Leads for two motors cross a robot's rolling joint as one loop, laid round a central tube. The loop needs an outer guide, so that it rolls and never catches. Positions run along the roll axis from the gear case's front face.

- Tube with its slippery skin: 64 mm across.
- Bundle: about 9.5 mm thick. It rolls 175° each way at up to 360°/s.
- The guide is held in a fixed cover's bore, 110 mm across, from 46 to 57.
- From 59 to 62 it passes through a rotating plate with a 114 mm hole.
- At assembly it slides over a flange 92 mm across, with the bundle lying beside that flange.
- A cable clip stands on the case's face, 58 mm to the side (+y), and the bundle comes to it from below (−z).
- From 130 on, the bundle leaves sideways and needs open space.
- No grease or maintenance; 400 a year.

The bore follows from assembly: 92 mm of flange and 9.5 mm of bundle pass side by side, so I make it 103 mm. That leaves 19.5 mm between drum and tube, in which the bundle can roll freely.

Outside it is 107 mm, a 2 mm wall, and clears the rotating plate by 3.5 mm. A raised band, 110.2 mm across and 13 mm long, is pressed into the cover's bore. Nylon gives enough for 0.2 mm of press, and needs no screws that the leads could rub on.

The drum runs from 1 to 113 mm, so it guides the loop on both sides of the plate.

A notch at the rear end, 14 mm deep, lets the clip and the incoming bundle through the wall.

PA6 is slippery and kind to the wrapping when dry. At this volume it is turned from tube, without a mould.

The part in FreeCAD (millimetres):

```python
"""Loop drum. z runs along the roll axis, and the gear case's front face lies at z = 217; x and y are the brief's y and z."""

import math
import FreeCAD as App
import Part
from FreeCAD import Vector

LEAD_IN = 0.5
SOFT_PRESS = 0.2  # plastics and rubber in metal
COVER_FRONT = 274
COVER_MOUTH = 55
LOOP_DRUM = (218, [(107, 261), (2 * COVER_MOUTH + SOFT_PRESS, COVER_FRONT), (107, 330)], [(103, 330)])  # the tube's flange and the bundle pass its bore side by side
LOOP_DRUM_NOTCH = (232, (28, 64, -42, 10, 6))  # for the clip and the lead that comes to it


def stepped(start, steps, inward):
    """The points (radius, z) along the steps of a shaft (inward -1) or a bore (+1), with a chamfer on each outer edge."""
    points, radii = [], [d / 2 for d, _ in steps]
    for k, (r, z0, z1) in enumerate(zip(radii, [start] + [z for _, z in steps], [z for _, z in steps])):
        first, last = [min(LEAD_IN, max(0, (radii[n] - r) * inward)) if 0 <= n < len(steps) else LEAD_IN for n in (k - 1, k + 1)]
        points += [(r + inward * first, z0), (r, z0 + first), (r, z1 - last), (r + inward * last, z1)]
    return [p for p, q in zip(points, [(-1, -1)] + points) if math.dist(p, q) > 1e-6]


def half_section(start, outer, inner):
    corners = stepped(start, outer, -1) + stepped(start, inner, 1)[::-1]
    points = [Vector(r, 0, z) for r, z in corners]
    return Part.Face(Part.makePolygon(points + points[:1]))


def notch(level, outline):
    """What the notch takes away, from the drum's end up to the level."""
    x0, x1, y0, y1, radius = outline
    start = LOOP_DRUM[0]
    block = Part.makeBox(x1 - x0, y1 - y0, level - start, Vector(x0, y0, start))
    upright = [e for e in block.Edges if e.BoundBox.ZLength > (level - start) / 2]
    return block.makeFillet(radius, upright)


drum = half_section(*LOOP_DRUM).revolve(Vector(0, 0, 0), Vector(0, 0, 1), 360)
drum = drum.cut(notch(*LOOP_DRUM_NOTCH))

result = drum
Part.show(result)
```
